The body of a delivery robot needs a visible underside that also catches drips. 3,000 a year. Positions are x/y from the robot's middle, y rearward; heights are above the floor, in mm.

The body shell's foot, 3.7 thick, ends at 231; its outline there is 380 wide, from y −230 to 224. The rear cover must slide off backward. A steel plate lies above, underside at 240, with 3.6 mm holes for 2.9 tapping screws at ±70/−175 and ±165/30.

Below is a slit from 208 to 228, through which a scanner at 0/−172 looks out over 240 degrees, less about 5 behind each front post. Behind the scanner the parts below must join the body out of sight; their cover's top is at 208, with a slot 60 wide along the middle for the scanner and the drain.

Through it pass 12 mm posts at ±144/−146 and ±130/80, a cable bundle up to 32 thick at 92/128, and a 16 mm drain hose at 0/−88. The hose goes on through a 28 mm hole in a deck plate, underside at 190. Water must leave along the hose, never along posts or cables.

Lip, neck and drain in one piece leave no joint to leak, and only moulding gives that shape cheaply at this number. ABS needs no paint on a visible face; the floors are 2.5 mm.

Round the edge a rounded lip and an inner rim form a groove that holds the shell's foot. At the rear the lip is cut down so that the cover can slide off.

Behind the scanner the floor drops into a wedge-shaped well, down to 208.6 mm. It hides the rear posts and the cables and leaves the scanner its view. Being lowest, it also gathers the water.

Kerbs stand round the other holes, 5.5 mm above the floor at the front posts and 13.5 mm in the well. The only low way out is a collar of 20 mm bore, which leaves 2 mm round the hose. It ends at 186 mm, below the deck plate's underside, so drips fall clear of it. Four bosses take tapping screws from the plate above.

CAD program (CadQuery, mm):

```python
"""Waist tray."""

import math
import cadquery as cq

FULLNESS = 2.8  # power of the plan's superellipse
THIN_WALL = 2.5
SHELL_WALL = 3.7
SEAM = 0.6
DRAFT = 1
SLIT_LOW = 208
BODY_FOOT = (228, 190, 230, 224)
BODY_SHOULDER = (720, 178, 213, 169)
SLIT_HIGH = BODY_FOOT[0]
TRAY_LIP = [(0, 0.5), (1, -1.4), (2.5, -2.2), (8, -2)]


def pair(x, y):
    return [(x, y), (-x, y)]


DECK_Z = 190
WAIST_Z = 240
NECK_POSTS = pair(144, -146) + pair(130, 80)
PILOT = 2.3  # for 2.9 tapping screws
TRUNK = (92, 128)
TRUNK_HOLE = 40
TRAY_SCREWS = pair(70, -175) + pair(165, 30)
DRAIN = (0, -88)
DRAIN_COLLAR, KERB_T = 20, 1.6  # the waist tray empties round the hose, below the deck; its other holes have kerbs
LIDAR_Y = -172


def level(z):
    return cq.Workplane("XY", origin=(0, 0, z))


def pegs(d, height, spots, z, draft=DRAFT):
    """Drafted bosses or cored holes, d across on the plane and widening away from it."""
    return level(z).pushPoints(spots).circle(d / 2).extrude(height, taper=-draft)


def ring(row, inset=0, up=0):
    """The plan outline of one row."""
    z, half, front, rear = row
    points = []
    for k in range(24):
        s, c = math.sin(k * math.pi / 12), math.cos(k * math.pi / 12)
        reach = (abs(c) ** FULLNESS + abs(s) ** FULLNESS) ** (-1 / FULLNESS)
        y = (rear - front) / 2 + ((rear + front) / 2 - inset) * reach * c
        points.append(cq.Vector((inset - half) * reach * s, y, z + up))
    edge = cq.Edge.makeSpline(points, periodic=True, parameters=list(range(25)))
    return cq.Wire.assembleEdges([edge])


def loft(wires):
    return cq.Workplane(obj=cq.Solid.makeLoft(wires, True))


def body_band(low, high, inset=0):
    """A slice of the body's flanks."""
    shares = [(z - BODY_FOOT[0]) / (BODY_SHOULDER[0] - BODY_FOOT[0]) for z in (low, high)]
    rows = [[a + (b - a) * share for a, b in zip(BODY_FOOT, BODY_SHOULDER)] for share in shares]
    return loft([ring(row, inset) for row in rows])


def layer(low, high):
    return level(low).box(600, 600, high - low, centered=(True, True, False))


def rear_zone(gap):
    """What the service cover takes of the skin."""
    sections = []
    for z, half in ((SLIT_HIGH - 2, 70 - gap), (800, 79 - gap)):
        corners = [(-half, 70, z), (half, 70, z), (half + 90, 250, z), (-half - 90, 250, z)]
        sections.append(cq.Wire.makePolygon([cq.Vector(*p) for p in corners], close=True))
    return loft(sections)


def neck_outline(inset):
    """The wedge behind the lidar, which leaves it 265 degrees."""
    x, y = 152 - inset, 200 - inset
    apex = LIDAR_Y + 38 + 1.2 * inset
    side = apex + x * 130 / 200
    return (
        cq.Sketch()
        .polygon([(0, apex), (x, side), (x, y), (-x, y), (-x, side), (0, apex)])
        .vertices("not >Y")
        .fillet(30 - inset)
        .reset()
        .vertices(">Y")
        .fillet(125 - inset)
        .reset()
    )


floor = SLIT_LOW + SEAM
tray = loft([ring(BODY_FOOT, inset, up) for up, inset in TRAY_LIP])
tray = tray.cut(loft([ring(BODY_FOOT, -0.3, THIN_WALL), ring(BODY_FOOT, -0.5, 12)]))
tray = tray.cut(rear_zone(-1).intersect(layer(SLIT_HIGH + THIN_WALL, WAIST_Z)))  # lets the service cover slide off
# lip and rim hold the foot of the body shell in a groove
tray = tray.union(body_band(SLIT_HIGH + 1, WAIST_Z - 2, SHELL_WALL + 0.5))
tray = tray.cut(loft([ring(BODY_FOOT, 7.1, THIN_WALL), ring(BODY_FOOT, 6.9, 12)]))

tray = tray.union(
    level(SLIT_HIGH + 1).placeSketch(neck_outline(0)).extrude(floor - SLIT_HIGH - 1, taper=2)
)
tray = tray.cut(
    level(SLIT_HIGH + 4)
    .placeSketch(neck_outline(THIN_WALL))
    .extrude(floor + THIN_WALL - SLIT_HIGH - 4, taper=2)
)

tray = tray.union(pegs(6.4, SLIT_HIGH + 1 - WAIST_Z, TRAY_SCREWS, WAIST_Z))
tray = tray.cut(pegs(PILOT, -9, TRAY_SCREWS, WAIST_Z, -0.5))
for d, spots, z, height in (
    (13, NECK_POSTS[:2], SLIT_HIGH, 8),
    (13, NECK_POSTS[2:], floor, 16),
    (TRUNK_HOLE, [TRUNK], floor, 16),
):
    tray = tray.union(pegs(d + 2 * KERB_T + 0.5, height, spots, z, -DRAFT))  # kerbs
    tray = tray.cut(pegs(d, height, spots, z))
tray = tray.union(pegs(DRAIN_COLLAR + 2 * KERB_T + 1, DECK_Z - 4 - floor, [DRAIN], floor, -DRAFT))
tray = tray.cut(pegs(DRAIN_COLLAR, DECK_Z - 8 - floor, [DRAIN], floor + THIN_WALL, 0.6))

result = tray
```
